We need 100 a year of the wing that reaches round the back of the calf in an exoskeleton's shank cuff. It turns on an upright 5 mm pin in a centre piece, whose eyes take the middle 14 mm of the height and everything beyond 23 mm from the middle; it swings 16.5° each way against a stop that sees 15.5 Nm. The centre piece's eyes are 14 mm across. Its stop faces point at the pin, end 10 mm from it and, in mid-swing, stand 8.25° behind square to the wing. The wing also hides the adjustable end of the belt. That belt is 46 mm wide and 1.5 thick, hemmed round a steel bar 4 mm in diameter and 53 long, and it must draw in and out by 40 mm. Two 0.8 mm laces pull the bar by necks 24 mm above and below its middle. They enter over the hinge 22 mm above and below the middle, 5.4 mm outside the pin, and have to be hooked on by hand after the bar is in. A pad 52 mm high is glued on the calf side.

The belt's end needs a flat hollow inside a curved wing, which no straight mould core can leave. I sinter the wing in PA12.

The band is 12 mm thick, 60 high and curved at 84 mm radius over 57°. The hollow is 7.4 mm thick, enough for the 7 mm hem round the bar, and runs from 10° to 49°. That leaves the bar about 50 mm of travel. The skins are 2.3 mm thick. Where the hollow begins, 15.5 Nm bends the section at about 14 MPa.

The belt leaves through a slit of 3.6 mm at the tip, too narrow for the bar, which therefore goes in afterwards through a 4.3 mm hole in one edge. Two 9.6 mm windows on the calf side let a finger tool lay the laces in the bar's necks, and the pad then covers them.

At the root, two eyes 13.7 mm long fit between those of the centre piece, and radial faces beside them stop the swing.

The model, in CadQuery:

```python
"""Shank rear wing. x runs along the wing from its root, y outward, z along the pin from mid-height. The pin's axis is at y = -2, and degrees along the wing count from x = 0."""

import math
import cadquery as cq

BELT_WIDTH = 46
BELT_T = 1.5
CUFF_H = 60
CUFF_R = 84
CUFF_T = 12
CUFF_SWING = 16.5
CUFF_PIN, CUFF_PIN_D, CUFF_ROOT, KNUCKLE_R, KNUCKLES = (0, -2), 5, 10, 7, (7, 21)  # 15.5 Nm on the stop faces puts 1,800 N on the pin
BELT_SLIT = 3.6
BELT_BAR_ARC = 30
BAR_D = 4
BAR_HALF = 26.5
CUFF_ARC = 57  # the rear wing's arc in degrees
LACE_Y = 3.4
LACE_Z = 22
LACE_WAY = 2.4


def polar(r, angle, about=(0, 0)):
    return (about[0] + r * math.cos(math.radians(angle)), about[1] + r * math.sin(math.radians(angle)))


def disc(d, at, z0, z1):
    return cq.Workplane("XY", origin=(0, 0, z0)).moveTo(*at).circle(d / 2).extrude(z1 - z0)


def sector(r0, r1, a0, a1, about, z0, z1):
    mid = (a0 + a1) / 2
    return (
        cq.Workplane("XY", origin=(0, 0, z0))
        .moveTo(*polar(r0, a0, about))
        .threePointArc(polar(r0, mid, about), polar(r0, a1, about))
        .lineTo(*polar(r1, a1, about))
        .threePointArc(polar(r1, mid, about), polar(r1, a0, about))
        .close()
        .extrude(z1 - z0)
    )


def wing_band(inner, outer, a0, a1, z0, z1):
    return sector(CUFF_R + inner, CUFF_R + outer, 90 - a0, 90 - a1, (0, -CUFF_R), z0, z1)


def on_wing(angle, out):
    """The workplane so many degrees along the wing, facing outward, with its x along the pin."""
    origin = polar(CUFF_R + out, 90 - angle, (0, -CUFF_R))
    return cq.Workplane(cq.Plane(origin=(*origin, 0), xDir=(0, 0, 1), normal=(*polar(1, 90 - angle), 0)))


def stop_corner(side):
    """The end of a stop face, in the hinge's frame: side is 1 outside. The faces point at the pin, and meet flat."""
    return polar(CUFF_ROOT, side * (90 - CUFF_SWING / 2), CUFF_PIN)


def cuff_wing(arc):
    half, (middle, end), rim = CUFF_T / 2, KNUCKLES, CUFF_PIN[1] + CUFF_ROOT
    band = wing_band(-half, half, 3, arc, -CUFF_H / 2, CUFF_H / 2).edges("%CIRCLE").fillet(3)

    # the raised rim at its root
    outer, inner = (8, rim - 0.5), (6, CUFF_PIN[1] - CUFF_ROOT)
    root = (
        cq.Workplane("XY", origin=(0, 0, -CUFF_H / 2))
        .polyline([CUFF_PIN, stop_corner(1), outer, (10.5, 3), (16.5, -6), inner, stop_corner(-1)])
        .close()
        .extrude(CUFF_H)
    )
    root = root.edges(cq.selectors.NearestToPointSelector((*outer, 0))).fillet(1.5)
    root = root.edges(cq.selectors.NearestToPointSelector((*inner, 0))).fillet(4)
    wing = band.union(root)

    # the hinge's eyes, and room for the other piece's
    wing = wing.cut(disc(2 * KNUCKLE_R + 0.6, CUFF_PIN, -CUFF_H / 2, CUFF_H / 2))
    swing = 90 - CUFF_SWING / 2
    for z0, z1 in ((-end, -middle - 0.3), (middle + 0.3, end)):
        eye = disc(2 * KNUCKLE_R, CUFF_PIN, z0, z1)
        eye = eye.union(sector(KNUCKLE_R - 1, KNUCKLE_R + 1, -swing, swing, CUFF_PIN, z0, z1))
        wing = wing.union(eye)
    return wing.cut(disc(CUFF_PIN_D + 0.2, CUFF_PIN, -end, end))


def make_shank_rear_wing():
    arc, store = CUFF_ARC, BAR_D / 2 + BELT_T + 0.2
    wing = cuff_wing(arc)
    wing = wing.cut(wing_band(-store, store, 10, arc - 8, -BAR_HALF - 0.5, BAR_HALF + 0.5))  # the belt's store
    wing = wing.cut(wing_band(-BELT_SLIT / 2, BELT_SLIT / 2, arc - 9, arc + 1, -BELT_WIDTH / 2 - 0.8, BELT_WIDTH / 2 + 0.8))

    # The belt's bar goes in from a wing's edge; the laces are laid in its necks through two windows under the pad.
    wing = wing.cut(disc(BAR_D + 0.3, polar(CUFF_R, 90 - BELT_BAR_ARC, (0, -CUFF_R)), 0, CUFF_H / 2))
    wing = wing.cut(on_wing(BELT_BAR_ARC, -store - 4).pushPoints([(-21, 0), (21, 0)]).circle(9.6 / 2).extrude(5))

    for z in (-LACE_Z, LACE_Z):
        wing = wing.cut(wing_band(LACE_Y - LACE_WAY / 2, LACE_Y + LACE_WAY / 2, 0, 11, z - 1.5, z + 1.5))
    return wing.cut(on_wing(arc - 15, -store - 4).circle(10 / 2).extrude(5))


result = make_shank_rear_wing()
```
